An induction coil needs a support at the front while the refractory ring under it is cast, and afterwards as well. Three more supports stand at quarter turns from this one.

Heights count from the cast floor, radii from the coil's axis. The coil's last turn is 30 mm wide, from radius 440 to 470. Its underside is 181.4 high at the middle of this support, and falls 54 per turn, counterclockwise seen from above. Yoke pads stand at radius 470, so nothing may reach past that; inward there is room to 380 up to a height of 150, and above that only to 440, where the coil's grout begins. The ring is later cast round the support.

Springs and the ring above press the coil down with 42 kN, and the coil weighs about 2.5 kN. Should the cast ring crack or shrink, the four supports carry it all: 11 kN each.

The coil is live at up to 2400 V, and its 450 Hz field heats any metal here. Toward the crucible expect an estimated 400 °C. We use 60 a year.

Metal would heat in the field and could short the coil, and plastics won't stand the heat. That leaves ceramic, and dense firebrick can simply be sawn to size.

The block is 80 along the turn and 25 across it, centred at radius 455, so the whole top lies under the 30 wide conductor. 11 kN / (80 × 25) = 5.5 MPa.

Its height is 178.4 in the middle, 3 less than the room under the bare conductor. The top is sawn at 1.1 degrees, the slope of the helix, and drops 1.5 over the 80. A level top would touch at one edge only and chip there.

The yoke pads limit the width. The outer corners reach radius 469.2, within the 470 allowed; a block 100 wide would just touch a pad.

The foot is square and flat, and is bedded on the floor in mortar, which takes up small errors in height. The 3 that the block leaves free are 2.6 for that bed and 0.4 for the tape round the conductor. A block that filled the whole 181.4 would have no room for either, and the coil would stand 3 too high.

The model, in build123d:

```python
"""Front coil foot. Its origin is the middle of its underside, at radius 455 from the coil's axis; x runs counterclockwise along the turn, y toward the axis."""

import math
from build123d import *

COIL_TUBE = (30, 30, 4, 0)
FLOOR_Z = 700
COIL_R, COIL_TOP, COIL_PITCH = 470, 1843, 54
COIL_MID = COIL_R - COIL_TUBE[0] / 2
BAR_TURNS = 2  # from one 6 m length of tube
END_TURNS, MID_TURNS = 2 * BAR_TURNS, 2 * BAR_TURNS + 1
TURNS = 2 * (END_TURNS + MID_TURNS)
COIL_FOOT = (80, 25)
TAPE_T = 0.4  # round the conductor
FOOT_BED = 2.6  # mortar between floor and foot
COIL_FEET = {name: 11 + 90 * k for k, name in enumerate(("Rear coil foot", "Right coil foot", "Front coil foot", "Left coil foot"))}
COIL_SLOPE = COIL_PITCH / (math.tau * COIL_MID)


def coil_z(angle):
    """Height of the conductor's middle, so many degrees down the helix."""
    return COIL_TOP - COIL_PITCH * angle / 360


def coil_foot_height(name):
    return coil_z(360 * (TURNS - 1) + COIL_FEET[name]) - COIL_TUBE[1] / 2 - TAPE_T - FOOT_BED - FLOOR_Z


name = "Front coil foot"

(wide, deep), high = COIL_FOOT, coil_foot_height(name)
with BuildPart() as foot:
    with BuildSketch(Plane.XZ):
        Polygon((-wide / 2, 0), (wide / 2, 0), *[(x, high - x * COIL_SLOPE) for x in (wide / 2, -wide / 2)], align=None)
    extrude(amount=deep / 2, both=True)

result = foot.part
```
